Inside a robot that shakes at 92 Hz, this part holds a 22 g battery pack upright, which loads it with about 0.6 N. From a datum at the centre of the robot's underside (x back, z up), it stands on a steel face at z = 6, between two 2.4 mm pegs at x = -4, y = ±6.4, and is drawn down through 3.5 mm of steel by one M3 lock nut, reached only from below at (0, 0). The pack's back lies at x = 4.3, it fills z = 8.5 to 34.5 and reaches forward to x = -8.7, its 1.4 mm floor has countersunk holes for M2 × 3 screws at z = 15.3 and 27.7, and a motor starts at x = 6.4; ten a year, dry rooms.

The space between pack and motor is 2.1 mm, which suits sheet metal. A strap of DC01 steel, 1.5 mm thick and 10 mm wide, is laser-cut, bent once to an angle and zinc-plated. It leaves 0.6 mm to the motor.

Strength is no issue: 0.6 N at 14 mm above the foot gives about 2 MPa. The thickness serves the threads. M2 tapped straight into the upright gets nearly four turns, and the 3 mm screws stand only 0.1 mm out at the back.

The pack hangs 1 mm above the foot, so no bolt head fits there. The foot has a 3 mm hole for a pressed-in stud with a flush head, which also cannot turn while the nut is tightened from below. With 0.2 mm to each peg, the strap cannot swing round the stud.

The upright ends at z = 31.5, 3.8 mm above the upper screw. The free corners are rounded to 1.5 mm.

The model, in OpenSCAD:

```openscad
// Battery bracket. An angle that carries the centre screw in its foot.

$fn = 96;
eps = 0.01;

CAP_FLOOR = 2.5;
PLATE_T = 2;
BRACKET_T = 1.5;
SHEET_R = 1;
SHEET_CORNER = 1.5;
STRAP_W = 10;
FOOT_X = -6.5;
UPRIGHT_X = 4.3;  // front face and end of the battery bracket
UPRIGHT_TOP = 31.5;
PLATE_TOP = CAP_FLOOR + PLATE_T;
FOOT_Z = PLATE_TOP + BRACKET_T;  // the steel face under the strap; the sheet below it is as thick as the strap
HOLDER_PITCH = 12.4;
HOLDER_Z = 21.5;
SUNK_SCREW = [2, 0.4, 3, 3.8, 1.15];
STUD_D = 3;

function arc(centre, r, from, to, steps = $fn / 4) =
    [for (i = [0:steps])
        let (a = from + (to - from) * i / steps)
        centre + r * [cos(a), sin(a)]];

function holder_screw_places() =
    [for (way = [-1, 1]) [UPRIGHT_X, 0, HOLDER_Z + way * HOLDER_PITCH / 2]];

// Side view of the bent sheet, x across and z up
module bent_profile() {
    bend = [UPRIGHT_X - SHEET_R, FOOT_Z + BRACKET_T + SHEET_R];
    polygon(concat(
        [[FOOT_X, FOOT_Z]],
        arc(bend, SHEET_R + BRACKET_T, -90, 0),
        [[UPRIGHT_X + BRACKET_T, UPRIGHT_TOP], [UPRIGHT_X, UPRIGHT_TOP]],
        arc(bend, SHEET_R, 0, -90),
        [[FOOT_X, FOOT_Z + BRACKET_T]]
    ));
}

// Rounds a sheet corner at the origin, with the sheet towards +x and +y
module corner_cutter() {
    translate([0, 0, -eps])
        linear_extrude(BRACKET_T + 2 * eps)
            difference() {
                translate([-eps, -eps])
                    square(SHEET_CORNER + eps);
                translate([SHEET_CORNER, SHEET_CORNER])
                    circle(SHEET_CORNER);
            }
}

module bracket() {
    difference() {
        rotate([90, 0, 0])
            linear_extrude(STRAP_W, center = true)
                bent_profile();

        // rounded ends of the foot and the upright
        for (side = [0, 1])
            mirror([0, side, 0]) {
                translate([FOOT_X, -STRAP_W / 2, FOOT_Z])
                    corner_cutter();
                translate([UPRIGHT_X, -STRAP_W / 2, UPRIGHT_TOP])
                    rotate([0, 90, 0])
                        corner_cutter();
            }

        for (at = holder_screw_places())  // tapped M2
            translate(at - [eps, 0, 0])
                rotate([0, 90, 0])
                    cylinder(h = BRACKET_T + 2 * eps, r = SUNK_SCREW[0] / 2);

        // centre screw
        translate([0, 0, FOOT_Z - eps])
            cylinder(h = BRACKET_T + 2 * eps, r = STUD_D / 2);
    }
}

bracket();
```
